- Keeps a thin ball bearing from creeping out of its housing, in a robot's wrist.
- Bearing: 80 × 100 × 10 mm. Its outer ring is Ø93 inside, its inner ring Ø87 outside.
- The outer ring is bonded into an aluminium housing, flush with the face round it.
- That face is the floor of a Ø124 recess, with four M4 threads on Ø112.
- A Ø80 part turns through the middle, with the inner ring.
- Datum: the housing face. A toothed belt runs 14 mm in front of it.
- Axial load is small; another bearing takes the joint's thrust.
- Dry, behind a cover. 200 a year.

The bond does most of the holding, so this is only a safeguard, and a flat ring is enough. It is laser-cut from 2 mm S235 and zinc-plated.

The inside diameter has to touch one bearing ring and miss the other. At Ø95 the cap covers the outer ring by 2.5 mm all round and stays 4 mm away from the inner ring, which turns. Because the bearing is flush with its housing, the cap needs no step.

Outside, Ø122 leaves 1 mm in the recess and 2.75 mm of sheet beyond the four Ø4.5 screw holes. Two millimetres of steel and an M4 head with a lock washer stand less than 7 mm high, half the distance to the belt. The washers are needed, because a screw that clamps only 2 mm hardly stretches and would work loose.

CAD program (FreeCAD, mm):

```python
"""Bearing cap."""

import math
import FreeCAD as App
import Part
from FreeCAD import Vector


def polar(r, degrees):
    return Vector(r * math.cos(math.radians(degrees)), r * math.sin(math.radians(degrees)), 0)


def bolt_circle(d, count, start=0):
    return [polar(d / 2, start + 360 * k / count) for k in range(count)]


BEARING_CAP_SCREWS = bolt_circle(112, 4, 45)
thick = 2

plate = Part.makeCylinder(122 / 2, thick).cut(Part.makeCylinder(95 / 2, thick))
for at in BEARING_CAP_SCREWS:
    plate = plate.cut(Part.makeCylinder(4.5 / 2, thick, at))

result = plate
Part.show(result)
```
